- Passes the whole load of a tilting beam into the round neck that it turns on.
- Datum: tilt axis, x along it from the wall; y along the beam, z up.
- Neck: steel tube, 160 outside, 110 bore, ending at x = 650. Cables run through its bore into the beam.
- Beam: steel box from x = 670, 200 high. Its back web is only 10 thick, lies flush between the edges of two flanges 15 thick, and has the same 110 bore, with cable ports starting at y = ±255.
- Cover posts, 14 across, stand on this plate at y = ±130, z = ±60.
- Load at the neck's end: about 12 kN·m bending in the vertical plane and 6.3 kN·m torque about the axis.
- 60 needed yearly.

A neck set straight on a 10 mm web would bend the web locally, so this plate spreads the load first. It fills the 20 mm between neck and beam and is laser-cut from S355, which welds to both.

At 190 mm high it ends 5 mm short of the box at top and bottom. That step is where the fillet welds to the flange edges lie. The bending then reaches the flanges as a couple, about 12 / 0.19 = 63 kN each, rather than pushing on the web's middle.

Along the beam it is 440 mm long. The long edges lie on the flanges, so only the two short ends are welded to the web. Being 440 mm apart, these could take the whole torque as a couple of about 6.3 / 0.44 = 14 kN each. The plate still ends 35 mm before the cable ports. The corners have a 20 mm radius.

The neck gets a fillet of 10 mm throat all round: 12 kN·m / 220 cm³ is about 55 MPa. The 110 mm bore continues that of the neck, so the cables meet no edge.

The part in FreeCAD (millimetres):

```python
"""Hub plate."""

import FreeCAD as App
import Part
from FreeCAD import Vector

NECK_D = 160
NECK_WALL = 25
BOX_X = (670, 770)
BOX_H = 200
HUB_PLATE = (440, 20)

span = (BOX_X[0] - HUB_PLATE[1], BOX_X[0])
width, thickness = HUB_PLATE
height = BOX_H - 10

plate = Part.makeBox(thickness, width, height, Vector(span[0], -width / 2, -height / 2))
corners = [e for e in plate.Edges if abs(e.BoundBox.XLength - thickness) < 0.01]
plate = plate.makeFillet(20, corners)

bore = Part.makeCylinder(NECK_D / 2 - NECK_WALL, thickness + 2, Vector(span[0] - 1, 0, 0), Vector(1, 0, 0))

result = plate.cut(bore)
Part.show(result)
```
